- Carries an encoder's glass disc and a small ring magnet on the rear end of a motor shaft.
- Datum: the face that rests on a shim; heights run rearwards.
- Shaft: stub 5.99 mm across, reaching 7.5 mm high, tapped M3 in its end. An M3 × 8 socket screw holds the hub, with a head 5.5 mm across and 3 mm high.
- Disc: 30 × 1 mm, bore 12 mm, underside at 9 mm. It is centred by camera, then bonded.
- Magnet: 12 × 3 mm, bore 8 mm, from 10.5 to 13.5 mm high.
- A fixed board with a 14 mm hole surrounds the magnet. Loose wires lie behind it, so nothing that turns may stand above 13.7 mm.
- A fixed lug comes within 9 mm of the axis, from 4 to 7 mm high.
- Up to 4500 rpm and 94 °C. Glass and magnet must not crack when warm.
- 30,000 a year.

Glass and magnet expand less than aluminium, so a snug hub would burst them when warm. Both are bonded on flat faces only, over 0.05 mm of adhesive, and their bores stay dry. The hub is 11.6 mm inside the disc's 12 mm bore and 7.7 mm inside the magnet's 8 mm. The gap round the disc also lets it be nudged true.

All features are round and share an axis, so I turn the hub from 6061 bar. A 6 mm socket, 8.2 mm deep, slips over the stub with 0.01 mm of play and clears its end.

A 16 mm flange, 1.5 mm thick, backs the disc; below it the body is 11 mm across. Both stay inside the lug's 9 mm radius.

The screw's head sinks into a recess 6 mm wide and 3 mm deep, flush with the end at 13.5 mm, so the loose wires meet nothing that turns. The screw still has 5 mm of thread in the shaft.

The part in CadQuery (millimetres):

```python
"""Disc hub."""

import math
import cadquery as cq

TIE_HOLE_D = 3.4
STUB_D = 6
STUB_AT = 68
BOND = 0.05  # adhesive under magnet and disc
DISC_AT = 77.5
DISC_BORE = 12
HUB_D, HUB_FLANGE_D, HUB_FLANGE_T, HUB_END_AT, HUB_SOCKET_L = 11, 16, 1.5, 82, 8.2
HUB_RECESS_D, HUB_RECESS_H = 6, 3  # sinks the screw's head, so that nothing turns behind the board, where the lead's slack lies
SHIM_T = 0.5
HUB_AT = STUB_AT + SHIM_T
COUNTER_BORE = 8
COUNTER_T = 3
DISC_CLEAR, COUNTER_CLEAR = 0.2, 0.15  # dry gaps in the bores of disc and magnet, into which the warm hub grows
tan = lambda degrees: math.tan(math.radians(degrees))


def section(points):
    """A half section (radius, z), to be revolved about z."""
    return cq.Workplane("XZ").polyline(points).close()


def hub_profile():
    """The hub's outside. Origin on the face that bears on the shim."""
    disc, end, edge = DISC_AT - BOND - HUB_AT, HUB_END_AT - HUB_AT, 0.3
    shoulder = end - COUNTER_T - BOND
    body, flange, pilot, seat = HUB_D / 2, HUB_FLANGE_D / 2, DISC_BORE / 2 - DISC_CLEAR, COUNTER_BORE / 2 - COUNTER_CLEAR
    return [(body - edge, 0), (body, edge), (body, disc - HUB_FLANGE_T), (flange, disc - HUB_FLANGE_T), (flange, disc), (pilot, disc),
            (pilot, shoulder - edge), (pilot - edge, shoulder), (seat, shoulder), (seat, end - edge), (seat - edge, end)]


hole, bore = TIE_HOLE_D / 2, STUB_D / 2
hub = (
    section(hub_profile() + [(hole, HUB_END_AT - HUB_AT), (hole, HUB_SOCKET_L + (bore - hole) / tan(59)), (bore, HUB_SOCKET_L), (bore, 0.3), (bore + 0.3, 0)])
    .revolve(360, (0, 0), (0, 1))
    .faces(">Z").workplane(origin=(0, 0, 0))
    .hole(HUB_RECESS_D, HUB_RECESS_H)
)

result = hub
```
